Where a robot's forearm rolls on its elbow, a ring closes the housing's neck and holds the shaft's front bearing and seal. All lengths are from the neck's front face, forward positive.

- Neck: 95 mm outside, 81 mm bore, six M3 threads on an 87 mm circle, the first one level with the axis.
- Bearing 55 × 72 × 9 mm, from −4.5 to +4.5 mm, pressed on the shaft. It must be free to slide 0.5 mm forward in this part.
- Seal 55 × 68 × 6 mm, ahead of the bearing; it keeps grease in the neck. A 58 mm collar on the shaft runs from 4.5 to 6.5 mm.
- The turning forearm begins at 13.5 mm.
- A 4 mm gauge key must locate radially at the top of the front face.
- Radial load: about 1 kN at peak.
- Dry room, outside surface visible.
- Yearly need: 500.

The bearing must run true to the neck, so the part is a turned ring with its spigot and bearing seat on one axis. 6061-T6 is ample: 1 kN on a 72 × 9 mm seat is 1.5 MPa.

The spigot is 80.96 mm across and 6.5 mm long. The seat is 72.03 mm, so the outer ring can slide, and it ends 0.5 mm past the bearing at a 1 mm lip of 66 mm bore. The same lip backs the seal, whose 68 mm seat opens to the front.

The ring ends at 12.5 mm, 1 mm short of the forearm. Six M3 screws sit in counterbores 6 mm deep, so no head reaches the turning part. The gauge slot, 4 mm wide and 1.5 mm deep, lies at the top between two screws. A shallow groove runs round the joint with the neck. The outside is painted and the fits are masked.

The model, in build123d:

```python
"""Neck ring. z points forward and y up; the neck's front face lies at z = 84.5."""

import math
from typing import NamedTuple
from build123d import *

LEAD_IN = 0.5
DRILL_POINT = math.tan(math.radians(20))
PILOT_PLAY = 0.04
ZERO_KEY = 4
ZERO_DEPTH = 1.5
PITCH = {3: 0.5, 4: 0.7, 5: 0.8, 6: 1.0, 8: 1.0, 12: 1.0}  # M8 and M12 are fine threads
CLEARANCE = {3: 3.4, 4: 4.5, 5: 5.5, 6: 6.6, 10: 11}
COUNTERBORE = {3: 6, 4: 8, 5: 10, 10: 18}
NECK_D = 95
NECK_END = 134.5
NECK_BORE = 81
NECK_PCD = 87
NECK_RING_END = 147
NECK_SPIGOT = 128
NECK_GROOVE = (93, 1.5)


def evenly(count, start=0.0):
    return tuple(start + 360 * k / count for k in range(count))


BEARING_4 = (55, 72, 9)
SEAL_4 = (55, 68, 6)
SEAT_PLAY = 0.03
BEARING_FLOAT = 0.5  # the bearing slides in its seat, since the reducer at the shaft's rear end alone sets the shaft along its axis
DRIVE_4_X = 50


def facing(way, x=0.0, y=0.0, z=0.0):
    """The plane through a point that looks along "+X", "-Y" and so on."""
    normal = [0, 0, 0]
    normal["XYZ".index(way[1])] = 1 if way[0] == "+" else -1
    return Plane((x, y, z), x_dir=(0, 1, 0) if way[1] == "X" else (1, 0, 0), z_dir=normal)


def polar(r, angle):
    return r * math.cos(math.radians(angle)), r * math.sin(math.radians(angle))


def ring(pcd, angles):
    return [polar(pcd / 2, a) for a in angles]


def revolved(points):
    """A solid of revolution about z through (radius, z) points."""
    with BuildPart() as part:
        with BuildSketch(Plane.XZ):
            Polygon(*[p for p, q in zip(points, [*points[1:], points[0]]) if math.dist(p, q) > 1e-6], align=None)
        revolve(axis=Axis.Z)
    return part.part


class Holes(NamedTuple):
    """A pattern of like holes that go into a plane."""

    plane: Plane
    spots: list
    d: float  # the thread's size if tapped
    depth: float
    kind: str = "drilled"  # or "tapped", "reamed", "faced" (flat at the bottom)
    blind: bool = False
    head: tuple = ()  # counterbore (diameter, depth) or countersink (diameter,)
    above: float = 0.6  # metal over the plane that the hole also passes
    run_out: float = 3  # pitches drilled under a blind thread
    point: float = DRILL_POINT

    @property
    def pitch(self):
        return PITCH[self.d]

    @property
    def drill_d(self):
        return self.d - self.pitch if self.kind == "tapped" else round(self.d - 0.2, 1) if self.kind == "reamed" else self.d

    @property
    def drill_depth(self):
        return self.depth + self.blind * (self.run_out * self.pitch if self.kind == "tapped" else self.kind == "reamed")

    def places(self, lift=0.0):
        return [self.plane.location * Pos(u, v, lift) for u, v in self.spots]

    def threads(self):
        return [{"male": False, "d": self.d, "pitch": self.pitch, "from": list(p.position), "to": list(q.position)}
                for p, q in zip(self.places(), self.places(-self.depth))]

    def cutters(self):
        r, core, above = self.d / 2, self.drill_d / 2, self.above
        if len(self.head) == 2:
            mouth = [(self.head[0] / 2, above), (self.head[0] / 2, -self.head[1]), (r, -self.head[1])]
        else:
            mouth = [(self.head[0] / 2 + above, above), (r, r - self.head[0] / 2)] if self.head else [(r, above)]
        end = [(core, -self.depth), (core, -self.drill_depth), (0, -self.drill_depth - self.point * core)] if self.blind else [(0, -self.depth)]
        cutter = revolved([(0, above), *mouth, (r, -self.depth), *end])
        return [place * cutter for place in self.places()]


class Pocket(NamedTuple):
    plane: Plane
    size: tuple
    r: float
    depth: float

    def cutters(self):
        with BuildPart() as part:
            with BuildSketch(self.plane):
                RectangleRounded(*self.size, self.r)
            extrude(amount=-self.depth)
        return [part.part]


def cleared(plane, spots, size, depth, sunk=0.0, countersunk=False):
    head = (round(2.24 * size + 0.1, 1),) if countersunk else (COUNTERBORE[size], sunk) if sunk else ()
    return Holes(plane, spots, CLEARANCE[size], depth, head=head)


def radial_slot(plane, angle, r0, r1, width=ZERO_KEY, depth=ZERO_DEPTH):
    """A slot that points away from the plane's origin: a seat for the zeroing key, or a mark."""
    middle, heading = plane.from_local_coords(polar((r0 + r1) / 2, angle)), plane.from_local_coords(polar(1, angle)) - plane.origin
    return Pocket(Plane(middle, x_dir=heading, z_dir=plane.z_dir), (r1 - r0, width), width / 2 - 0.005, depth)


def machine(*features):
    for feature in features:
        add(feature.cutters(), mode=Mode.SUBTRACT)


def stepped(steps, inside=False, lead_in=LEAD_IN):
    """The (radius, z) line of a turned face from (diameter, from, to) steps, with its outer corners chamfered."""
    sign, line = (-1 if inside else 1), []
    for k, (d, z0, z1) in enumerate(steps):
        for z, way, near in ((z0, 1, k - 1), (z1, -1, k + 1)):
            rise = sign * (d - steps[near][0]) / 2 if 0 <= near < len(steps) else 9
            c = min(lead_in, rise / 2, (z1 - z0) / 4)
            line += [(d / 2 - sign * c, z), (d / 2, z + way * c)][::way] if rise > 0.3 else [(d / 2, z)]
    return line


class Turned(NamedTuple):
    """The outside and the bore of a lathe piece, as steps from its lowest z up."""

    outside: list
    inside: list = []
    lead_in: float = LEAD_IN

    @property
    def outer(self):
        return stepped(self.outside, False, self.lead_in)

    @property
    def inner(self):
        return stepped(self.inside, True, self.lead_in)


def turn(piece):
    with BuildSketch(Plane.XZ) as section:
        line = piece.outer + (piece.inner[::-1] or [(0, piece.outside[-1][2]), (0, piece.outside[0][1])])
        Polygon(*[p for p, q in zip(line, [*line[1:], line[0]]) if math.dist(p, q) > 1e-6], align=None)
    revolve(Plane.XZ * section.sketch_local.face(), Axis.Z)


NECK_RING = ring(NECK_PCD, evenly(6))
BEARING_4_Z = NECK_END - BEARING_4[2] / 2 - DRIVE_4_X
SHAFT_COLLAR = BEARING_4_Z + BEARING_4[2]
RING_Z = [x - DRIVE_4_X for x in (NECK_SPIGOT, NECK_END, NECK_RING_END)]
SEAL_4_Z = RING_Z[2] - SEAL_4[2] - 0.5
NECK_RING_SHAPE = Turned(
    [(NECK_BORE - PILOT_PLAY, *RING_Z[:2]), (NECK_GROOVE[0], RING_Z[1], RING_Z[1] + NECK_GROOVE[1]), (NECK_D, RING_Z[1] + NECK_GROOVE[1], RING_Z[2])],
    [(BEARING_4[1] + SEAT_PLAY, RING_Z[0], SHAFT_COLLAR + BEARING_FLOAT), (SEAL_4[1] - 2, SHAFT_COLLAR + BEARING_FLOAT, SEAL_4_Z),
     (SEAL_4[1], SEAL_4_Z, RING_Z[2])],
)
NECK_RING_CUTS = [cleared(facing("+Z", z=RING_Z[2]), NECK_RING, 3, RING_Z[2] - RING_Z[1] + 1, sunk=6),
                  radial_slot(facing("+Z", z=RING_Z[2]), 90, SEAL_4[1] / 2 + 2, NECK_D / 2 + 3)]
shape = NECK_RING_SHAPE
cuts = NECK_RING_CUTS

with BuildPart() as piece:
    turn(shape)
    machine(*cuts)

result = piece.part
```
